We need the ring that joins a pressurised motor can to its drive case, 300 a year. Take the joint face as datum.

On the case side is a flat face with a pilot, 111.9 mm in diameter and 5 mm long, which enters your ring. The case's own rim is 133 mm across, 3.5 mm thick at its edge, with a 20° back; a V-band clamp pulls your ring against it and needs the same profile. The clamp reaches in to a radius of 61.5 mm and is 19 mm wide, centred on the joint. An O-ring of 112 mm bore and 3 mm cord lies round the pilot, and your side must house it.

On the other side the can is welded on: steel, 120 mm outside, 4 mm wall, its end turned down to 115 mm for 2 mm. Inside is helium at up to 16 bar. The joint is opened at each overhaul.

The ring has to seal, take the clamp and line up the can, so it is turned from S355 tube, which welds readily to a steel can. The face, bore and O-ring recess are finished after welding, when the ring has stopped moving.

The front copies the case's rim: 133 mm across, 3.5 mm thick at the edge, 20° behind. It then drops to a 120 mm barrel, 1.5 mm clear of the clamp's inner edge.

The recess is 120 mm across and 2.3 mm deep, open to the 112 mm bore. It squeezes the 3 mm cord by 23%, and the pilot keeps the ring from falling inward. At 16 bar the push over 120 mm is 18.1 kN, which the sloped back passes to the clamp.

At the rear a step of 115.1 mm, 2 mm deep, centres the can and backs the weld. The ring is 22 mm long, so the weld lies 12.5 mm beyond the edge of the band.

CAD program (OpenSCAD, mm):

```openscad
// Can rim.

$fn = 256;

PLAY = 0.05;  // on radius, between the step and the can's turned end
GLAND = [2.3, 4];  // 3 mm O-ring cord: depth and width of its room
RIM_R = 66.5;
RIM_TIP = 3.5;
RIM_ANGLE = 20;
RIM_L = 22;
WELD_STEP_D = 115;  // centres the can in its rim and backs the weld
WELD_STEP = 2;
CAN_D = 120;
CAN_T = 4;
CAN_BORE = CAN_D - 2 * CAN_T;
eps = 0.01;

// The thickness of a V rim at this radius.
function flank(r) = RIM_TIP + (RIM_R - r) * tan(RIM_ANGLE);

module hole(d, z0, z1) {
    translate([0, 0, z0])
        cylinder(d = d, h = z1 - z0);
}

module vee_rim(back) {
    rotate_extrude()
        polygon([
            [0, 0],
            [RIM_R, 0],
            [RIM_R, RIM_TIP],
            [CAN_D / 2, flank(CAN_D / 2)],
            [CAN_D / 2, back],
            [0, back]
        ]);
}

module ring_recess(bore) {
    hole(bore + 2 * GLAND[1], -eps, GLAND[0]);
}

difference() {
    vee_rim(RIM_L);
    hole(CAN_BORE, -eps, RIM_L + eps);
    hole(WELD_STEP_D + 2 * PLAY, RIM_L - WELD_STEP, RIM_L + eps);
    ring_recess(CAN_BORE);
}
```
